- A hand wheel on a rotating hub. One hand holds the hub still with it while the other turns a locking nut just in front.
- Datum: the housing's front face; distances run forward from it.
- Hub: 35.01 mm diameter with two flats 32.4 mm apart, from 2 to 5 mm. In front of that it steps down to a thread. It is stainless steel, and vapour at up to 99 °C passes through a glass tube inside it.
- Locking nut: a 38 mm boss reaches back to 6 mm; its 52 mm skirt begins at 11.8 mm. It turns against this part and must not rub.
- Torque: the drive can put 0.6 N m into the hub while a hand holds it.
- Speed up to 300 rpm; occasional drops of solvent; gloved hands.
- 3,000 a year.

Acetal stands the solvents and moulds to a good press fit, and the shape draws straight out of a two-part tool.

The bore is 34.5 mm, 0.51 mm under the hub, to keep the wheel on without a screw. Across 35 mm, acetal grows about 0.0033 mm per °C more than the steel hub, so with only 0.08 mm the grip would be gone once both are 25 °C warmer, and the wheel could slide 0.8 mm forward and rub the nut. The 0.51 mm stretches the acetal 1.5%, as much as it should bear for good. Acetal held stretched slackens by about half over the years; the 0.25 mm then left still lasts through about 75 °C of warming. Two flats moulded in the bore take the torque if the grip ever slips. The stretch lifts them about 0.2 mm off the hub's flats, so the wheel turns some 2° before they bear, near their ends: 600 N mm / (2 × 6 mm) = 50 N on each. Over 3 mm of edge that dents the acetal by a few hundredths of a millimetre at most.

The wheel runs from 2 to 11 mm, which leaves 0.8 mm to the nut's skirt. A recess of 39.4 mm or more swallows the nut's boss, so the two parts nest.

A large rim keeps the grip light. At about 75 mm across, 0.6 N m needs 16 N at the fingers. Forty-five small ribs round the edge help gloves hold.

The back is hollow, leaving a 2.5 mm front disc and a similar rim. The collar round the hub is thicker, about 4.9 mm, where it grips.

The model, in CadQuery:

```python
"""Hub wheel. Keyed on the hub's flats: one hand holds it while the other turns the locking nut.

Z runs forward along the hub's axis; the housing's front face lies at z = 61.
"""

from math import radians, tan
import cadquery as cq

BEARING_BORE = 35
HUB_FLATS = 32.4
BEARING_FIT = 0.01
HAND_Z, HAND_SEAT, HAND_END, HAND_R, HAND_NOTCH = 63, 66, 72, 38, 150


def taper(height, angle):
    return height * tan(radians(angle))


SEAT_R = (BEARING_BORE + BEARING_FIT) / 2

hub_flats = (
    cq.Workplane("XY", origin=(0, 0, HAND_Z))
    .pushPoints([(way * (HUB_FLATS + 2.5) / 2, 0) for way in (1, -1)])
    .rect(2.5, 15)
    .extrude(HAND_SEAT - HAND_Z)
)

bore, under = SEAT_R - 0.255, HAND_END - 2.5  # a tight bore, for acetal outgrows the steel hub as both warm
wheel = (
    cq.Workplane("XZ")
    .polyline([(bore, HAND_Z), (22.1, HAND_Z), (22.3, under), (HAND_R - 3.7, under), (HAND_R - 3.5, HAND_Z), (HAND_R - 1, HAND_Z), (HAND_R - 1.2, HAND_END),
               (19.9, HAND_END), (19.7, HAND_SEAT), (bore, HAND_SEAT)])
    .close()
    .revolve(360, (0, 0, 0), (0, 1, 0))
)
for rim, r in ((22.3, 0.8), (HAND_R - 3.7, 1), (HAND_R - 1.2, 1)):
    wheel = wheel.edges("%CIRCLE").filter(lambda e: abs(e.radius() - rim) < 0.01).fillet(r)

# knurl
knurl_height = HAND_END - 1.2 - HAND_Z
rod = cq.Solid.makeCone(2.2 / 2, 2.2 / 2 - taper(knurl_height, 1.2), knurl_height)
knurl = (
    cq.Workplane("XY", origin=(0, 0, HAND_Z))
    .polarArray(HAND_R - 1.6, 0, 360, 45)
    .eachpoint(rod)
)

notch_height = 2.5
flare = 2 * taper(notch_height, 3)
notch = (
    cq.Workplane("XY", origin=(HAND_R, 0, HAND_END - 1.5))
    .rect(6, 12)
    .workplane(offset=notch_height)
    .rect(6 + flare, 12 + flare)
    .loft(ruled=True)
    .rotate((0, 0, 0), (0, 0, 1), HAND_NOTCH)
)

result = wheel.union(hub_flats).union(knurl).cut(notch)
```
